I need the middle piece of an adjustable strut, 600 a year. Turning it by hand changes the strut's length; the two ends can't rotate.

Take the lower pivot as zero. The upper pivot is at 102.6 mm in the mid setting, and the strut must change by 10.8 mm either way. A rod end sits on each pivot with an M5 x 0.8 shank pointing at the other, right-hand thread below and left-hand above. Each shank's tip is 35 mm from its own pivot, and each eye's body reaches 11.5 mm from it. The thread runs 22 mm back from the tip. A lock nut, 4 mm thick and 8 mm across flats, jams against either end of your piece.

The strut carries up to 290 N in push or pull. It works in air and is baked to 200 C. At least 5 mm of each shank must stay engaged. Show which end is left-handed.

Opposite threads in one body drive both shanks out or in, 1.6 mm a turn in all. With the sleeve 55 mm long, each shank sits 11.2 mm deep at mid setting, and between 5.8 and 16.6 mm over the range, so I thread 18 mm from each end. At the shortest setting 2.9 mm still remains between lock nut and eye, 1.4 mm of it threaded.

Drawn 8 mm hexagon bar gives the spanner flats for nothing, in the nuts' size. It leaves 1.5 mm of wall outside the thread, and 290 N stresses that by less than 10 MPa. Strength is no issue, so I take 303 for clean drilling and tapping; it stays outside the vacuum.

The 4.2 mm tapping hole runs right through, which lets chips and air out. The corners are chamfered at both ends, and the thread mouths are countersunk. A nick 1 mm wide across the corners, 2 mm from one end, marks the left-hand thread.

CAD program (CadQuery, mm):

```python
"""Sleeve. z = 0 is its lower, right-hand end, 23.8 mm from the lower pivot at mid setting."""

from math import cos, radians, tan
import cadquery as cq

THREAD = 5
TAP_DRILL = 4.2
MOUTH_D = 5.4
HEX, HEX_CHAMFER, SLEEVE_L, SLEEVE_LAND = 8, 30, 55, 8.6
SLEEVE_THREAD = 18  # right-hand below, left-hand above
MARK_D, MARK_W, MARK_AT = 8.4, 1, 3  # a nick across the corners tells the left-hand end


def hexagon(length, land):
    """A length of hexagon bar, its corners chamfered down to a round land at each end."""
    drop = (HEX - land / 2) * tan(radians(HEX_CHAMFER))
    bar = cq.Workplane("XY").polygon(6, HEX / cos(radians(30))).extrude(length)
    corners = (
        cq.Workplane("XZ")
        .polyline([(land / 2, 0), (HEX, 0), (HEX, drop)])
        .close()
        .polyline([(land / 2, length), (HEX, length - drop), (HEX, length)])
        .close()
        .revolve(360, (0, 0, 0), (0, 1, 0))
    )
    return bar.cut(corners)


mark = (
    cq.Workplane("XZ")
    .moveTo(MARK_D / 2, SLEEVE_L - MARK_AT)
    .rect(HEX / 2, MARK_W, centered=False)
    .revolve(360, (0, 0, 0), (0, 1, 0))
)

sleeve = (
    hexagon(SLEEVE_L, SLEEVE_LAND)
    .faces(">Z")
    .workplane(origin=(0, 0, SLEEVE_L))
    .hole(TAP_DRILL)
    .faces("<Z")
    .workplane(origin=(0, 0, 0))
    .cskHole(THREAD, MOUTH_D, 90, SLEEVE_THREAD)
    .faces(">Z")
    .workplane(origin=(0, 0, SLEEVE_L))
    .cskHole(THREAD, MOUTH_D, 90, SLEEVE_THREAD)
    .cut(mark)
)

result = sleeve
```
